When power fails, a sprung bolt 5 mm thick drops radially into this toothed wheel and locks a robot joint. The wheel turns with a rotor at up to 3000 rpm, round a 35 mm hub, between two friction linings of 48 mm outer diameter that are glued to it and slip at 3.9 N m. Measured from the axis, the bolt's nose stands at 28.7 mm when withdrawn and at 25.2 mm when dropped, and it takes about 4 ms for the stroke. It must not be thrown out again by the load. Annual need: 1800 pieces.

The bolt needs time to fall in. With three teeth at 3000 rpm one passes every 6.7 ms. Less the width of tooth and bolt, the gap stays open for about 5 ms, longer than the bolt's 4. More teeth would cut the joint's free play but bounce the bolt.

The teeth's flat tips lie at 27.6 mm and their corners reach 27.8 mm, so they clear the withdrawn bolt by 0.9 mm and overlap the dropped one by 2.4. Their flanks are undercut by 16°: 7.5 mm wide at the tip and narrower at the root, so load can't push the bolt out. A tooth bears on the bolt with its tip edge, so at slip the bolt takes about 3.9 N m / 27.6 mm = 141 N, plus the knock of the catch.

Those knocks call for hard flanks. I laser cut the wheel from 3 mm wear plate of 450 HB, which needs no hardening afterwards. The disc is 49 mm across to back the linings fully, with a 35.2 mm bore to run on the hub.

CAD program (build123d, mm):

```python
"""Arm brake star. The solenoid's bolt drops between its three teeth, whose undercut flanks can't push it out"""

import math
from typing import NamedTuple
from build123d import *

SOLENOID_ANGLE = 135
BOLT_STROKE = 3.5
STAR_TEETH, STAR_UNDERCUT, TOOTH_EDGE = 3, 16, 0.15


class Ball(NamedTuple):
    """Sealed thin section ball bearing"""
    bore: int
    d: int
    width: int
    grams: int


class Stack(NamedTuple):
    """Hollow shaft, brake, encoders and board"""
    name: str
    tube: int
    tube_foot: int
    tube_bore: int
    seal: tuple  # outer diameter, width
    support: Ball
    rear: Ball
    hub: tuple  # thread, across flats
    nut: tuple  # diameter, across flats
    disc: int  # the clutch's friction faces
    star: tuple  # radius 0.4 beyond the teeth's flat tips, thickness, width of a tooth
    spring: tuple  # outer diameter, fitted height
    solenoid: tuple  # length, width, height
    bolt: tuple  # diameter, height of its axis, length of the release knob
    bolt_spring: float  # newtons
    ring: tuple  # outer radius of the output ring, both radii of the motor ring, thickness
    tracks: tuple  # pole pairs and pole width of the output ring, and of the motor ring
    posts: tuple  # circle radius, lower post, upper post
    board: float
    board_bore: float
    notch: float  # radius to which the wire notches reach


ARM_STACK = Stack("Arm", tube=25, tube_foot=22, tube_bore=20, seal=(38, 7), support=Ball(25, 37, 7, 22), rear=Ball(30, 42, 7, 26), hub=(35, 33), nut=(44, 41), disc=48,
                  star=(28, 3, 7.5), spring=(48, 1.2), solenoid=(18, 16, 12), bolt=(5, 7, 1.5), ring=(17.2, 21, 28, 2.5), tracks=((32, 1.5), (64, 1.28)),
                  bolt_spring=1.2, posts=(40, 15, 25), board=52, board_bore=6.5, notch=42)


def outline(plane, *corners):
    """A closed sketch. A third number at a corner is its chamfer, or its radius if negative."""
    with BuildSketch(plane) as sketch:
        Polygon(*[corner[:2] for corner in corners], align=None)
        for u, v, size in (corner for corner in corners if len(corner) == 3):
            vertex = sketch.vertices().sort_by_distance((u, v, 0))[0]
            chamfer(vertex, size) if size > 0 else fillet(vertex, -size)
    return sketch.sketch


s = ARM_STACK

# At 3000 rpm a gap takes 5 ms to pass. The bolt holds once it is 0.3 in, and its spring drives it through the whole stroke in 4 ms.
(reach, thick, wide), slope = s.star, math.tan(math.radians(STAR_UNDERCUT))
tip, deep = reach - 0.4, BOLT_STROKE + 0.5
tooth = outline(Plane.XY, (tip - deep, deep * slope - wide / 2), (tip, -wide / 2, -TOOTH_EDGE), (tip, wide / 2, -TOOTH_EDGE), (tip - deep, wide / 2 - deep * slope))
with BuildPart() as star:
    with BuildSketch() as blank:
        Circle(reach - BOLT_STROKE)
        with PolarLocations(0, STAR_TEETH, SOLENOID_ANGLE + 180 / STAR_TEETH):
            add(tooth)
        fillet([v for v in blank.vertices() if abs(math.hypot(v.X, v.Y) - reach + BOLT_STROKE) < 0.01 and abs(v.Y) > 0.01], 0.5)
        Circle(s.hub[0] / 2 + 0.1, mode=Mode.SUBTRACT)
    extrude(amount=thick)

result = star.part
```
